Room air drawn by a 190 mm fan must carry about 920 W away from a refrigerant condenser, and this part spreads that heat from the condenser's tubes. Sixteen copper tubes, 7.94 mm outside and expanded after fitting, cross it in two upright rows 27.5 mm apart; the pitch within a row is 31.75 mm and the rear row sits half a pitch lower. It stands between end plates 208 mm apart, in a shroud 254.6 mm high inside, with 59 mm of depth in front of its side flanges, where laboratory dust is vacuumed off from the front every month; the plant builds 2,000 a year.

The job is surface area in a fixed box, with gaps that a vacuum cleaner can keep open. Thin aluminium conducts well and stamps cleanly, so the pack is 72 stamped fins of 3003-H14, 0.15 mm thick.

Each fin is 55 x 254 mm: two row pitches deep and eight tube pitches high, which puts each row of tubes in the middle of its half of the depth. Both faces of 72 fins, less the holes, make 1.9 m². At an assumed 30 W/m²K, 920 W needs about 16 K over the air.

The fins stand 2.9 mm apart, which leaves 2.75 mm for air and dust. A closer pitch would add area but clog sooner. The stack is 206 mm long and fits between the end plates with 1 mm at each end.

Collars, 8.4 mm outside, are drawn round the 8.1 mm holes. They give the expanded tubes a band to grip instead of a sharp edge.

Holes of 7.94 mm would be no wider than the tubes are before expansion, and the tubes couldn't be threaded through 72 fins. The 8.1 mm bore leaves them 0.16 mm of play; they are then expanded to about 8.2 mm to grip. The end plates' designer is asked to widen their tube holes from 7.94 to 8.1 mm as well.

The part in build123d (millimetres):

```python
"""Fin pack. Stacked along z, from one end plate to the other; x runs to the rear and y up.

The origin lies 27 mm in front of the front row and 291 mm below its top tube.
"""

import math
from build123d import *

BORE = 8.1  # lets the 7.94 mm tubes through, which are then expanded to about 8.2
FIN_T, FIN_PITCH, FINS, HAIRPINS, TUBE_PITCH, FIRST_TUBE = 0.15, 2.9, 72, 8, 31.75, (27, 291)
ROW_PITCH = TUBE_PITCH * math.cos(math.radians(30))
TUBES = [(FIRST_TUBE[0] + k % 2 * ROW_PITCH, FIRST_TUBE[1] - k * TUBE_PITCH / 2) for k in range(2 * HAIRPINS + 1)]
FIN, FIN_AT = (2 * ROW_PITCH, HAIRPINS * TUBE_PITCH), [(a + b) / 2 for a, b in zip(TUBES[0], TUBES[-2])]
CUT = Mode.SUBTRACT
ON = (Align.CENTER, Align.CENTER, Align.MIN)


def holes(places, d, reach=5):
    with Locations(*places):
        Cylinder(d / 2, 2 * reach, mode=CUT)


def disc(d, low, high, mode=Mode.ADD):
    with Locations((0, 0, low)):
        Cylinder(d / 2, high - low, align=ON, mode=mode)


used = TUBES[:-1]
with BuildPart() as pack:
    with Locations(*[(*FIN_AT, k * FIN_PITCH) for k in range(FINS)]):
        Box(*FIN, FIN_T, align=ON)
    with Locations(*used):
        disc(BORE + 2 * FIN_T, 0, (FINS - 1) * FIN_PITCH + FIN_T)  # the collars
    holes(used, BORE, FINS * FIN_PITCH)

result = pack.part
```
